A gripper's suction bars hang on steel brackets from the ends of two aluminium beams. The brackets need a firm threaded face on the beam's side.

Requirements, from the centre of that face:

- Beam: box tube 180 mm high with a 4 mm wall and rounded corners; it ends 90 mm to one side of the centre.
- Bracket: 5 mm mild steel S235, held by four M8 screws, 16 mm long, at ±55 mm along the beam and ±35 mm in height. Its slots are 9 mm wide and upright, so only friction keeps it at height.
- Load: a quarter of 180 kg, 441 N, hanging 36 mm out from the face.
- The joint to the beam is permanent.
- Wood dust, indoors. 160 pieces a year.

A 4 mm aluminium wall gives an M8 screw only about three turns of thread. A thicker piece welded on solves that without making the whole beam heavier. It is 6061-T6, which can be welded to the beam.

The pad is a laser-cut plate, 164 x 130 x 15 mm. Along the beam it stops 8 mm before the end; in height it leaves 25 mm above and below. Both give room for a weld all round on the flat of the tube.

The screws reach 11 mm past the bracket, so 15 mm of through thread takes them without their touching the beam. Beside a 9 mm slot an M8 head has only about 20 mm² of steel to press on, so the screws are tightened to a modest 8 kN each: 400 MPa, which S235 bears under a screw head. Four screws hold 4 x 8 x 0.15 = 4.8 kN by friction, about eleven times the load. The holes are tapped before welding, while the tap can still run out at the back; the slots' 1 mm of play takes up what the heat shifts.

CAD program (CadQuery, mm):

```python
"""Hanger pad. It lies on the beam at z = 0, with x along the beam and y up; the threaded face is at z = 15."""

import cadquery as cq

PAD, PAD_BOLTS = (164, 130, 15), [(-55, 0), (55, 0)]

screws = [(x, y) for x, _ in PAD_BOLTS for y in (-35, 35)]
size = 8

result = (
    cq.Workplane("XY")
    .box(*PAD, centered=(True, True, False))
    .edges("|Z")
    .fillet(5)
    .faces(">Z")
    .workplane(origin=(0, 0, PAD[2]))
    .pushPoints(screws)
    .hole(size)
)
```
